Where a robot's cable harness arrives at the elbow, a strap has to hold it beside the gear case, just off the edge of a cast pad. Please design the piece that carries the strap.

Datum is the outer of two M6 threads in the pad's flat underside; the second is 24 mm further inward. The pad ends 12 mm outward of the datum and about 15 mm forward of it. The strap's two M6 screws stand 65 mm apart in the forward direction, centred 43 mm forward and 35 mm outward of the datum. They reach 10 mm past the strap's feet, and there is room for them to stand out. The feet cover 83 x 25 mm and need a flat seat.

The moving harness pulls with up to 100 N in any direction. Coolant mist. 1,500 a year.

Pad and strap lie in parallel planes, so a flat plate with no bend is enough. It is laser-cut from 5 mm S235 and tumbled, since cables pass close to its edges. It is then painted against the coolant mist.

The outline is an L with its inner corner filled by a slanting edge: one leg under the pad, one above the strap's feet. The strap's centre is 55 mm from the nearer pad screw, so 100 N makes 5.5 N m. Even across the 43 mm of plate left beside that screw's hole, this is only about 30 MPa.

The pad screws pass through 6.6 mm holes. The strap's threads are tapped straight into the plate, so no nuts have to be held behind it. Five turns of M6 are plenty for this pull. All corners are rounded, by 6 mm or more.

The part in build123d (millimetres):

```python
"""Harness plate. The origin is at the pad's outer end, 12 mm outward of the datum; x points forward, y inward and z down, away from the pad."""

import math
from typing import NamedTuple
from build123d import *

BASE_Z = 1310  # the base's underside above the floor
SHOULDER_X, SHOULDER_Z = 320, 780
LOWER_ARM = 1280
ELBOW_RISE = 200
POSE = {"swivel": -4, "shoulder": 29, "elbow": 39, "roll": 0, "bend": 22, "turn": 0}  # from the upright zero pose
FLOOR = Location()
BASE = Pos(0, 0, BASE_Z)
SWIVEL = BASE * Rot(0, 0, POSE["swivel"])
SHOULDER = SWIVEL * Pos(SHOULDER_X, 0, SHOULDER_Z) * Rot(0, POSE["shoulder"], 0)
ELBOW = SHOULDER * Pos(0, 0, LOWER_ARM) * Rot(0, POSE["elbow"], 0) * Pos(0, 0, ELBOW_RISE)  # origin on axis 4, over axis 3
UP, DOWN = Vector(0, 0, 1), Vector(0, 0, -1)
FRONT = Vector(1, 0, 0)
DRAFT = 1.2  # on sand castings
PITCH = {3: 0.5, 4: 0.7, 5: 0.8, 6: 1, 8: 1.25, 10: 1.5, 12: 1.75, 16: 2, 24: 3}
TAP_DRILL = {3: 2.5, 4: 3.3, 5: 4.2, 6: 5, 8: 6.8, 10: 8.5, 12: 10.2, 16: 14, 24: 21}
CLEARANCE = {3: 3.4, 4: 4.5, 5: 5.5, 6: 6.6, 8: 9, 10: 11, 12: 13.5, 16: 17.5, 24: 25}
COUNTERBORE = {5: 10, 6: 11, 8: 15, 10: 18, 12: 20, 16: 26}


def plane(at, way):
    return Plane(Vector(at), (0, 1, 0) if abs(Vector(way).X) > 0.9 else FRONT - Vector(way) * Vector(way).X, way)


def on(at, way, turn=0):
    """The place of a piece whose z axis points along way."""
    return Location(plane(at, way)) * Rot(0, 0, turn)


def point(place, *p):
    return (place * Pos(*p)).position


def heading(place, way):
    return point(place, *way) - place.position


def polar(r, angle, about=(0, 0)):
    return about[0] + r * math.cos(math.radians(angle)), about[1] + r * math.sin(math.radians(angle))


def rounded(*polygon):
    """The corner circles of a polygon (x, y, radius) that runs counter-clockwise."""
    circles = []
    for a, b, c in zip(polygon[-1:] + polygon[:-1], polygon, polygon[1:] + polygon[:1]):
        u, v = (Vector(*p[:2]) - Vector(*b[:2]) for p in (a, c))
        u, v = u.normalized(), v.normalized()
        centre = Vector(*b[:2]) + (u + v) * (b[2] / abs(u.cross(v).Z))
        circles.append((centre.X, centre.Y, math.copysign(b[2], v.cross(u).Z)))
    return circles


def arcs(circles):
    """A belt runs counter-clockwise round circles (x, y, r), and outside those with r < 0: each circle with the angles at which the belt meets and leaves it."""
    normals = []
    for (x0, y0, r0), (x1, y1, r1) in zip(circles, circles[1:] + circles[:1]):
        normals.append(math.degrees(math.atan2(y1 - y0, x1 - x0) - math.acos((r0 - r1) / math.hypot(x1 - x0, y1 - y0))))
    return [(c, a, a + (b - a) % 360 if c[2] > 0 else a - (a - b) % 360) for c, a, b in zip(circles, normals[-1:] + normals[:-1], normals)]


def outline(circles):
    if len(circles) == 1:
        return Face(Wire.make_circle(circles[0][2], Plane((*circles[0][:2], 0))))
    bows = [[polar(c[2], t, c) for t in (a, (a + b) / 2, b)] for c, a, b in arcs(circles)]
    corner = lambda p: [Edge.make_three_point_arc(*p)] if p[0] != p[2] else []
    return Face(Wire([e for p, q in zip(bows, bows[1:] + bows[:1]) for e in (*corner(p), Edge.make_line(p[2], q[0]))]))


def spun(profile, place=FLOOR):
    return place * Solid.revolve(Face(Wire.make_polygon([(r, 0, z) for r, z in profile])), 360, Axis.Z)


class Holes(NamedTuple):
    at: list
    way: Vector
    d: float
    depth: float
    kind: str = "drill"  # or "tap", "ream"
    through: bool = False
    sunk: tuple = (0, 0)  # counterbore: diameter, depth
    over: float = 0  # metal that may stand above the mouth
    fine: float = 0  # the pitch of a fine thread
    onward: float = 0  # the tap drill goes on to this depth
    countersink: float = 0  # its diameter, at 90 degrees

    @property
    def pitch(self):
        return self.fine or PITCH[self.d]

    @property
    def core(self):
        return self.d - self.fine if self.fine else TAP_DRILL[self.d]

    @property
    def drilled(self):
        return self.onward or self.depth + (0 if self.through else 2 * self.pitch if self.kind == "tap" else 2 if self.kind == "ream" else 0)

    def within(self, place):
        return self._replace(at=[point(place.inverse(), *p) for p in self.at], way=heading(place.inverse(), self.way))

    def solids(self):
        r, (wide, deep) = self.d / 2, self.sunk
        mouth = [(wide / 2, self.over), (wide / 2, -deep), (r, -deep)] if deep else [(r, self.over)]
        if self.countersink:
            mouth = [(self.countersink / 2, 0), (r, r - self.countersink / 2)]
        pilot = self.core / 2 if self.kind == "tap" else r
        foot = [(r, -self.depth), (pilot, -self.depth)] if pilot < r and not self.through else []
        tool = spun([(0, self.over), *mouth, *foot, (r if self.through else pilot, -self.drilled), (0, -self.drilled)])
        return [on(p, self.way) * tool for p in self.at]


class Screws(NamedTuple):
    """Socket screws across a joint face; way points to their heads."""
    link: Location
    at: list
    way: Vector
    m: int
    grip: float
    length: int
    sunk: float = 0

    def clear(self, over=0):
        top = self.grip + self.sunk
        return Holes([Vector(p) + self.way * top for p in self.at], self.way, CLEARANCE[self.m], top, "drill", True, (COUNTERBORE.get(self.m), self.sunk), over)

    def tapped(self, through=0):
        return Holes([Vector(p) for p in self.at], self.way, self.m, through or math.ceil(self.length - self.grip + 1.5 * PITCH[self.m]), "tap", bool(through))

    def places(self):
        return [self.link * on(Vector(p) + self.way * self.grip, self.way) for p in self.at]


def listed(features):
    """The single features in lists of them, and in the named cuts of a set-up."""
    if isinstance(features, (list, dict)):
        return [f for group in (features.values() if isinstance(features, dict) else features) for f in listed(group)]
    return [features]


def machine(*features):
    if features:
        add([solid for feature in listed(list(features)) for solid in feature.solids()], mode=Mode.SUBTRACT)


SHEET_T = 2
STRAP_IN = 35
STRAP_FOOT = 22
STRAP_HOLES = [(s * (STRAP_IN / 2 + SHEET_T + STRAP_FOOT - 9), 0) for s in (-1, 1)]


def strap_screws(link, place):
    return Screws(link, [point(place, *p) for p in STRAP_HOLES], heading(place, UP), 6, SHEET_T, 12)


CASE_FLOOR = -174
MOTOR_PAD_Z, MOTOR_PAD_Y, TAB_T = -124, 282, 5
TAB_AT = Pos(CASE_FLOOR + 12, 0, MOTOR_PAD_Z) * Rot(DRAFT, 0, 0) * on((0, 0, 0), DOWN) * Pos(0, -MOTOR_PAD_Y, 0)
TAB_OUTLINE = rounded((-10, -38, 6), (86, -38, 6), (86, -8, 6), (12, 46, 10), (-10, 46, 6))
TAB_SCREWS = Screws(ELBOW, [point(TAB_AT, 0, y, 0) for y in (12, 36)], heading(TAB_AT, UP), 6, TAB_T, 16)
ELBOW_STRAP = TAB_AT * Pos(43, -23, TAB_T)
ELBOW_STRAP_SCREWS = strap_screws(ELBOW, ELBOW_STRAP)

with BuildPart() as plate:
    extrude(outline(TAB_OUTLINE), TAB_T, dir=UP)
    machine(TAB_SCREWS.clear().within(TAB_AT), ELBOW_STRAP_SCREWS.tapped(TAB_T).within(TAB_AT))

result = plate.part
```
